One long upper edge of a blender's trough needs stiffening, and a seat for what lies on top. Sizes are in mm from the 6 mm wall's outer face, its top edge and its mid-length.

The edge runs 2,743 between end plates that reach 83 out. Through the wall come M12 bolts for two tie bars, at ±620, 56 down, and M8 bolts for a bridge, at −140, −20, 460 and 580, 33 down. Covers take M6 screws from above, 23.5 out, at −1,300, −940, −580, −220, 660, 980 and 1,300. Their gasket lies across the wall's edge and 9 beyond. A hinge plate for a 10 kg door rests from 46 outward. Its M8 bolts come from below, 62 out, at −20, 140, 300 and 460. When the door is open, its domed rubber buffer, 25 across, is to rest on the wall at −12, 77 down. Cable clips stand on studs 54 out.

Expect salty dust. We build 30 a year.

Bolts come from the side, and covers and a hinge sit on top, so the edge needs an upright face and a flat one. A stock angle of 304, 76 × 76 × 6 mm, has both and only needs sawing, notching, drilling and tapping before it is welded on. It is 2,743 mm long, to fit between the end plates.

The upright leg lies on the wall and doubles the steel under the bolt heads to 12 mm. Below the tie bars' 13.5 mm holes, 13 mm of it remains. The top leg is level with the wall's edge, so the gasket gets one flat seat once the seam between them is welded and ground flush. This weld and one along the leg's lower edge, which follows the notch there, run the whole length without gaps, and the ends are welded to the end plates. They tie the angle to the wall where there are no bolts, and keep salty dust out from behind the leg, where it would corrode 304 once damp.

The hinge sets the top leg's width. Its 9 mm holes, 62 mm out, leave 9.5 mm to the edge; in a 65 mm leg they would break out. The cover screws have their M6 threads in the rim itself, so no nuts are needed underneath.

Between an end plate and the nearest tie bar, the angle stiffens about 750 mm of free edge.

The upright leg is notched for the door's buffer. With the buffer on the wall, its dome reaches up to 66 mm below the top at the leg's outer face, but the leg ends 76 mm down. A plain lower edge would stop the door about 3° early and cut the rubber. So that edge has a notch 40 mm wide and 16 mm deep, centred at −12. It leaves 6 mm above the dome, where the weld has room, and 22 mm of the leg remains below the bridge's nearest hole.

The part in OpenSCAD (millimetres):

```openscad
// Right rim.

$fn = 96;

SIDES = [-1, 1];
CLEAR_8 = 9;
CLEAR_12 = 13.5;
TROUGH_R = 533.5;  // inside
TROUGH_L = 2743;
WALL = 6;
SHELL_R = TROUGH_R + WALL;
INNER_Y = TROUGH_L / 2;
RIM = 76;  // angle 3 x 3 x 1/4 in
RIM_T = 6;
RIM_X = SHELL_R + RIM;
TIE_Y = 620;
TIE_DROP = 56;
CHANNEL_Y = [-80, 520];
CHANNEL_BOLT = 60;
CHANNEL_BOLT_DROP = 33;
COVER_SCREW_X = 563;
COVER_SCREW_Y = [-1300, -940, -580, -220, 660, 980, 1300];
DOOR_Y = (CHANNEL_Y[0] + CHANNEL_Y[1]) / 2;
HINGE_OUT = 14;
HINGE_X = RIM_X + HINGE_OUT;
HINGE_BOLT_IN = 28;
HINGE_BOLT_Y = [for (k = [0:3]) DOOR_Y + 160 * (k - 1.5)];
STOP_Y = -12;  // the open door's buffer
NOTCH_W = 40;
NOTCH_H = 16;

CHANNEL_BOLT_Y = [for (y = CHANNEL_Y, s = SIDES) y + s * CHANNEL_BOLT];
RIM_HOLES = concat(
    [for (s = SIDES) [s * TIE_Y, TIE_DROP, CLEAR_12]],
    [for (y = CHANNEL_BOLT_Y) [y, CHANNEL_BOLT_DROP, CLEAR_8]]
);
eps = 0.1;

// Hole down through the top flange.
module flange_hole(x, y, d) {
    translate([x, y, -RIM_T - eps])
        cylinder(h = RIM_T + 2 * eps, d = d);
}

// Origin on the angle's heel.
module side_rim() {
    difference() {
        rotate([90, 0, 0])
            linear_extrude(height = 2 * INNER_Y, center = true)
                polygon([[0, 0], [0, -RIM], [RIM_T, -RIM], [RIM_T, -RIM_T], [RIM, -RIM_T], [RIM, 0]]);
        for (h = RIM_HOLES)
            translate([-eps, h[0], -h[1]])
                rotate([0, 90, 0])
                    cylinder(h = RIM_T + 2 * eps, d = h[2]);
        for (y = COVER_SCREW_Y)
            flange_hole(COVER_SCREW_X - SHELL_R, y, 6);
    }
}

difference() {
    side_rim();
    for (y = HINGE_BOLT_Y)
        flange_hole(HINGE_X - HINGE_BOLT_IN - SHELL_R, y, CLEAR_8);
    // Notch that lets the buffer reach the wall.
    translate([-eps, STOP_Y - NOTCH_W / 2, -RIM - eps])
        cube([RIM_T + 2 * eps, NOTCH_W, NOTCH_H + eps]);
}
```
